Two identical push buttons flank a larger one in the polycarbonate deck of a robot; 40,000 are needed a year. Each passes a finger's push down to a switch on a circuit board. Heights are from the floor, x and y from the button's middle, in mm.

- Deck: top at 83.7, underside at 81.7, with a round hole of 14.
- Pegs under the deck, 1.6 across and 1 long, at (0, ±12.3), (−12.3, 0) and (11.4, 0).
- Switch: top at 76.9, on the button's axis; it closes after 0.25.
- The larger button's flange has radius 21.95 about (35.5, 0), at the height of the pegs.
- The button must not rattle or fall out, should add less than 3 N to the switch's own force, and be findable by touch.
- Indoor use.

A loose cap would need a spring and a retainer. I mould cap, springs and frame as one piece in polycarbonate, which welds to the deck.

The cap is 13.5 across, 0.25 clear a side in its hole, and flush with the deck. A stem of 2.6 ends 0.4 above the switch. The cap hangs on two flexures, each 1 thick, 1.1 wide and about 8 long, which run to a ring of 26.5 outside. The push acts on the stem's axis, 9.2 from the ring and 1.5 past the flexures' free ends. At 0.65 of stroke they add 2 × 3 × 2300 × 0.092 × 0.65 / (9.2³ − 1.5³) = 1.1 N, with a strain of 1.5 × 1 × 0.65 × 9.2 / (9.2³ − 1.5³), about 1.2 %.

Four lobes on the ring have 1.7 holes for the deck's pegs, which place the button before it is welded. On the side of the larger button, the lobe is cut to radius 22.2, which clears its flange by 0.25. A hollow in the cap, 2 across and 0.4 deep, is there for the fingertip.

The part in FreeCAD (millimetres):

```python
"""User button. The cap hangs on two flexures in a ring that is welded under the deck."""

import math
import FreeCAD as App
import Part
from FreeCAD import Vector

SIDES = (1, -1)  # left, right
PLAY = 0.2  # between mouldings that move on each other
RECESS_Z = 83.7
RECESS_UNDER = RECESS_Z - 2
USER_D = 13.5
USER_X = 35.5
USER_FRAME_D, USER_FRAME_W, FLEXURE_T = 26.5, 1.2, 1
USER_PEGS = [(0, 12.3), (-12.3, 0), (0, -12.3), (11.4, 0)]
DOT_D, DOT_H = 2, 0.4  # one mould gives both user buttons the same dot to feel
BUTTON_PEG_D = 1.6
TACT_H = 7.3
KEY_GAP = 0.35
BOARD_Z, BOARD_T = 68, 1.6
BOARD_TOP = BOARD_Z + BOARD_T


def outline(*corners):
    """A polygon; a corner with a third number is rounded by it."""
    points = [Vector(c[0], 0, c[1]) for c in corners]
    bends = []
    for i, corner in enumerate(corners):
        p = points[i]
        if len(corner) < 3:
            bends.append((p,))
            continue
        radius = corner[2]
        back = (points[i - 1] - p).normalize()
        ahead = (points[(i + 1) % len(points)] - p).normalize()
        half = back.getAngle(ahead) / 2
        inward = (back + ahead).normalize()
        start = p + back * (radius / math.tan(half))
        middle = p + inward * (radius / math.sin(half) - radius)
        end = p + ahead * (radius / math.tan(half))
        bends.append((start, middle, end))
    edges = []
    for i, bend in enumerate(bends):
        edges.append(Part.LineSegment(bends[i - 1][-1], bend[0]).toShape())
        if len(bend) == 3:
            edges.append(Part.Arc(*bend).toShape())
    return Part.Face(Part.Wire(edges))


def turned(*corners):
    """A section of (radius, z) corners revolved about z."""
    return outline(*corners).revolve(Vector(0, 0, 0), Vector(0, 0, 1), 360)


def bore(at, z0, z1, d):
    return Part.makeCylinder(d / 2, z1 - z0, Vector(at[0], at[1], z0))


def ring(r0, r1, z0, z1):
    return bore((0, 0), z0, z1, 2 * r1).cut(bore((0, 0), z0, z1, 2 * r0))


def button_cap(d, stem):
    r, under, tip = d / 2, RECESS_UNDER - FLEXURE_T - PLAY, BOARD_TOP + TACT_H + KEY_GAP + 0.05
    return turned((0, tip), (stem / 2, tip), (stem / 2 + 0.1, RECESS_Z - 1.6), (r - 1.4, RECESS_Z - 1.6), (r - 1.3, under), (r, under), (r - 0.06, RECESS_Z, 0.4), (0, RECESS_Z))


under, r = RECESS_UNDER - FLEXURE_T - PLAY, USER_D / 2

frame = ring(USER_FRAME_D / 2 - USER_FRAME_W, USER_FRAME_D / 2, under, RECESS_UNDER)
frame = frame.multiFuse([bore(at, under, RECESS_UNDER, 4.4) for at in USER_PEGS]).removeSplitter()
frame = frame.cut(bore((USER_X, 0), under, RECESS_UNDER, 2 * USER_X - USER_FRAME_D - 0.1))  # clears the larger button's flange

cap = button_cap(USER_D, 2.6)
cap = cap.cut(turned((0, RECESS_Z - DOT_H), (DOT_D / 2 - DOT_H, RECESS_Z - DOT_H, DOT_H), (DOT_D / 2, RECESS_Z), (0, RECESS_Z)))

for at in USER_PEGS:
    frame = frame.cut(bore(at, under, RECESS_UNDER, BUTTON_PEG_D + 0.1))

flexures = []
for end in SIDES:
    corners = [(-1.5, end * (r - 0.9)), (1.5, end * (r - 0.9)), (1.5, end * (r + 1.6)), (-9.4, end * (r + 1.6)), (-10.3, end * (r + 0.5)), (-1.5, end * (r + 0.5))]
    wire = Part.makePolygon([Vector(x, y, under) for x, y in corners + corners[:1]])
    flexures.append(Part.Face(wire).extrude(Vector(0, 0, FLEXURE_T)))

result = cap.multiFuse([frame] + flexures).removeSplitter()
Part.show(result)
```
